Inside the end of a wheeled truck, a bronze leaf 0.6 mm thick and 60 mm wide scrapes the rail. This part clamps the leaf's root flat against the end plate's inner face.

Heights are above the rail. Two M6 x 25 screws come in from outside, 28 mm apart and 22 mm up. They also hold a rubber buffer, and they reach 11 mm past the inner face. The leaf stands from 30 mm down to a bend that starts at about 11.5 mm; the bend must stay free. A wheel turns behind: at 30 mm height its tread is 38 mm from the inner face.

No spanner gets inside once the wheel is in. The leaf's lip pushes up with at most 40 N, 25 mm from the plate. Dusty surroundings. We use 400 a year.

No spanner reaches the inside, so the clamp has to be its own pair of nuts: a bar with two M6 threads, which cannot turn as the screws are tightened.

It is S235 flat bar, 16 x 6 mm, sawn to 60 mm, tapped in a jig, tumbled and blackened. The length matches the leaf, so the root is held over its whole width. With the threads on its centre line it covers heights from 14 to 30 mm, and its lower edge stays 2.5 mm above the start of the bend.

The lip's 40 N at 25 mm makes only 1 N m, so 6 mm of thread, one diameter, is enough. The screws pass right through and stand about 4 mm proud, far from the wheel.

The model, in CadQuery:

```python
"""Scraper bar, drawn lying on the face that clamps the leaf. The origin is the middle of that face, 22 mm above the rail; y is the bar's height and z points toward the wheel."""

import cadquery as cq

BUFFER_SCREWS = (-14, 14)
SCRAPER_W = 60
SCRAPER_BAR = (16, 6)

result = (
    cq.Workplane("XY")
    .box(SCRAPER_W, *SCRAPER_BAR, centered=(True, True, False))
    .pushPoints([(x, 0) for x in BUFFER_SCREWS])
    .circle(6 / 2)
    .cutThruAll()
)
```
